Each rim of a drum lampshade shows raw edges: a fabric cover and a plastic liner, both cut off level with the middle of a wire ring. We want a finish that hides them and the wire, inside and out. Two per lamp, so 600 a year.

Take the ring's plane as zero, with the shade's body below it. The wire is 4 mm thick on a radius of 174.5 mm. Liner and cover lie outside it, and the cover's outer face is at 177.5 mm. On one of the rims, three wire spokes run straight down from the ring and turn inward only 11 mm below its plane. The finish must not need slits for them. It sees warm air from a 60 W bulb and some handling.

The rim is a bundle 5 mm thick, made of wire, liner and cover, so the binding is a U-shaped fold of 0.5 mm fabric over it. Fabric takes the same glue as the cover and looks like part of it.

The fold is a half round that fits the 5 mm bundle and stands 3 mm above the ring's plane. Both legs reach 5 mm below it, so the band is 8 mm deep. Outside, that gives 5 mm of glued lap on the cover. Inside, the edge stops 6 mm before the spokes turn inward, so it tucks past them uncut.

A strip cut straight along the weave would pucker when folded round a circle. The binding is therefore a tape cut on the bias, glued on, folded over the rim by hand and lapped at the back. Its outer face comes to a radius of 178 mm.

The part in CadQuery (millimetres):

```python
"""Binding. Fabric tape, glued outside the cover and tucked over the wire ring; z = 0 is the ring's plane."""

import cadquery as cq

SHADE_D = 356
BINDING_W = 8
CLOTH_T = 0.5
LINER_T = 0.5
WIRE_D = 4
COVER_R = SHADE_D / 2 - CLOTH_T
FOLD_R = (CLOTH_T + LINER_T + WIRE_D) / 2
RING_Z = FOLD_R + CLOTH_T

fold_x, r = COVER_R - FOLD_R, FOLD_R + CLOTH_T
binding = (
    cq.Workplane("XZ")
    .moveTo(fold_x + r, RING_Z - BINDING_W)
    .lineTo(fold_x + r, 0)
    .threePointArc((fold_x, r), (fold_x - r, 0))
    .lineTo(fold_x - r, RING_Z - BINDING_W)
    .lineTo(fold_x - FOLD_R, RING_Z - BINDING_W)
    .lineTo(fold_x - FOLD_R, 0)
    .threePointArc((fold_x, FOLD_R), (fold_x + FOLD_R, 0))
    .lineTo(fold_x + FOLD_R, RING_Z - BINDING_W)
    .close()
    .revolve(360, (0, 0), (0, 1))
)

result = binding
```
